- Gives a robotic mower's drive wheel its grip on wet grass, on slopes up to 20°.
- Datum: the wheel's axis and its inner face.
- The rim is glass-filled PP, 53 mm wide. Its seat has a radius of 88.5 mm at the inner face, narrows to 87.7 mm at 48 mm, then steps down to 83 mm for the last 5 mm.
- The axle stands 105 mm above the ground. Across the tyre's width, fixed parts stay outside a radius of 110 mm.
- Load: up to 64 N standing, 190 N over a kerb. The motor's peak of 9 N m pushes with 86 N at the tread.
- Mud, sun, paving, hose water.
- 40,000 a year.

Grip on wet turf comes from teeth that sink in, so the tread has three rows of 18, each 9.5 mm high, out to the 105 mm radius. The middle row is turned by half a pitch. A new tooth then meets the ground every 10°, and the wheel runs more evenly on paving. Teeth narrow from about 10 mm at the root to 4 mm at the tip, which lets them bite and shed mud.

TPE is injected straight onto the rim and bonds to its PP, so no glue or stretching is needed. The peak push spread over the seat is only about 0.004 MPa. The body is about 7 mm thick and turns in over the rim's step at the outer face.

The outer rows leave the mould with its two halves. The staggered middle row cannot, so four jaws form it and strip off sideways first.

CAD program (CadQuery, mm):

```python
"""Tyre. Three staggered rows of teeth."""

import cadquery as cq

ROUND = 1.5  # radius at the foot of the rim's step; the step's edge has twice as much
WHEEL_R = 105
WHEEL_W = 53
TREAD_R, BARREL_R, FACE_R, SIDEWALL = 95.5, 88.5, 83, 5
TEETH, TOOTH_ROOT, TOOTH_TIP, TOOTH_L = 18, 10, 4, 14


def turned(points):
    """A half section (r, z) revolved about z; a third number rounds that corner."""
    outline = [(r, z) for r, z, *_ in points]
    section = cq.Sketch().polygon([*outline, outline[0]])
    for r, z, radius in [p for p in points if p[2:]]:
        section = section.reset().vertices(cq.selectors.NearestToPointSelector((r, z, 0))).fillet(radius)
    return cq.Workplane("XZ").placeSketch(section.reset()).revolve(360, (0, 0, 0), (0, 1, 0))


TYRE_SEAT = [(BARREL_R, 0), (BARREL_R - 0.8, WHEEL_W - SIDEWALL, 2 * ROUND), (FACE_R + 0.1, WHEEL_W - SIDEWALL, ROUND), (FACE_R, WHEEL_W)]

middle = WHEEL_W / 2


def tooth(z, slim):
    root, tip = TOOTH_ROOT / 2 + 0.9 - slim, TOOTH_TIP / 2 - slim
    points = [(TREAD_R - 3, -root, z), (WHEEL_R - slim, -tip, z), (WHEEL_R - slim, tip, z), (TREAD_R - 3, root, z)]
    return cq.Wire.makePolygon([cq.Vector(*p) for p in points], close=True)


rows = [(0, [tooth(0, 0.2), tooth(TOOTH_L, 0)]), (0, [tooth(WHEEL_W - TOOTH_L, 0), tooth(WHEEL_W, 0.2)]),
        (180 / TEETH, [tooth(middle - TOOTH_L / 2, 0.15), tooth(middle, 0), tooth(middle + TOOTH_L / 2, 0.15)])]

tyre = turned([(TREAD_R - 0.4, 0), (TREAD_R, middle), (TREAD_R - 0.4, WHEEL_W), *TYRE_SEAT[::-1]])
for turn, wires in rows:
    block = cq.Solid.makeLoft(wires, True)
    teeth = cq.Workplane("XY").polarArray(0, 90 + turn, 360, TEETH).eachpoint(lambda loc: block.moved(loc))
    tyre = tyre.union(teeth)

result = tyre
```
